Design the plate that a small lift raises by 25 mm, and on which a plastic carrier slides in and out by hand. Take x from the middle, y from the machine's front.

The lift's two posts, 24 wide and from y = 46 to 98, centred at x = ±50, have M4 threads at y = 60 and 91. The carrier hooks round the table's side edges: its grooves are 136.3 apart at their floors and 3.7 high, with lips 127 apart below. They end blind at y = 22 in 12.5 mm corners. The carrier's tail stops at y = 236 against a bar 95 x 12 mm, to be located by two 4 mm dowels at x = ±20 and held by M3 screws at x = ±32. An M5 ball plunger goes at (0, 215), and an M3 countersunk stud at (0, 52.5).

A hand may press 30 N on a carrier drawn 120 mm forward. Fixed hose fittings begin at y = 260. Salty drips; 300 a year.

The carrier runs on this plate's edges and top, so width and surface matter most. It is a laser blank of 3.42 mm 5052. Its edges are then milled, because 136 mm in a 136.3 mm groove leaves only 0.15 mm a side. Hard anodising gives the acetal carrier a surface to slide on and resists salt.

- At 3.42 mm it has 0.28 mm of room in the groove's height, so the carrier slides freely but can't tip off.
- It runs from y = 26 to 250: short of the grooves' blind end, so that the bar alone stops the carrier, and long enough to seat the bar at y = 242.
- The front corners are rounded to 12.5 mm, like the grooves' ends. All edges are bevelled 1.2 mm to lead the carrier on.
- The M4 and M3 holes under the carrier are countersunk, so that nothing stands in its way.
- Dowel and plunger holes are drilled in one jig. The bar then meets the carrier just as the ball clicks in.

The model, in FreeCAD:

```python
"""Lift table."""

import FreeCAD as App
import Part
from FreeCAD import Vector

SIDES = (-1, 1)
CLEAR = {3: 3.4, 4: 4.5}  # clearance holes
SINK = {3: 6.8, 4: 9.1}  # countersinks for ISO 10642
CARRIER_Y = (-21, 236)
GROOVE_R = 12.5
DETENT = (0, 215)
DETENT_D = 5
TABLE_W = 136
TABLE_T = 3.42
TABLE_Y = (26, 250)
TABLE_BEVEL = 1.2
STOP_D = 12
STOP_Y = CARRIER_Y[1] + STOP_D / 2
STOP_DOWELS = [(side * 20, STOP_Y) for side in SIDES]
STOP_DOWEL_D = 4
STOP_SCREWS = [(side * 32, STOP_Y) for side in SIDES]
ROD_X = 50
TABLE_SCREWS = [(side * ROD_X, y) for side in SIDES for y in (60, 91)]
BUFFER_Y = 52.5


def drilled(shape, points, z, d, depth):
    return shape.cut([Part.makeCylinder(d / 2, depth, Vector(x, y, z - depth)) for x, y in points])


def chamfered(shape, points, z, d, size=0.5):
    """A lead-in or countersink of 90 degrees at the mouth of a hole."""
    return shape.cut([Part.makeCone(d / 2, d / 2 + size, size, Vector(x, y, z - size)) for x, y in points])


def countersunk(shape, points, z, d, depth):
    shape = drilled(shape, points, z, CLEAR[d], depth)
    return chamfered(shape, points, z, CLEAR[d], (SINK[d] - CLEAR[d]) / 2)


def upright_edges(shape, y):
    """The vertical edges at the given y."""
    return [
        e for e in shape.Edges
        if all(abs(v.Y - y) < 1e-6 for v in e.Vertexes)
        and abs(e.Vertexes[0].Z - e.Vertexes[-1].Z) > 1e-6
    ]


def level_edges(shape):
    """The edges around the top and the bottom."""
    return [e for e in shape.Edges if abs(e.Vertexes[0].Z - e.Vertexes[-1].Z) < 1e-6]


table = Part.makeBox(TABLE_W, TABLE_Y[1] - TABLE_Y[0], TABLE_T, Vector(-TABLE_W / 2, TABLE_Y[0], 0))
table = table.makeFillet(GROOVE_R, upright_edges(table, TABLE_Y[0]))
table = table.makeFillet(6, upright_edges(table, TABLE_Y[1]))
table = table.makeChamfer(TABLE_BEVEL, level_edges(table))  # leads the carrier's grooves on
table = countersunk(table, TABLE_SCREWS, TABLE_T, 4, TABLE_T)
table = countersunk(table, [(0, BUFFER_Y)], TABLE_T, 3, TABLE_T)
table = drilled(table, STOP_SCREWS, TABLE_T, 3, TABLE_T)
table = drilled(table, STOP_DOWELS, TABLE_T, STOP_DOWEL_D - 0.02, TABLE_T)
table = drilled(table, [DETENT], TABLE_T, DETENT_D, TABLE_T)

result = table
Part.show(result)
```
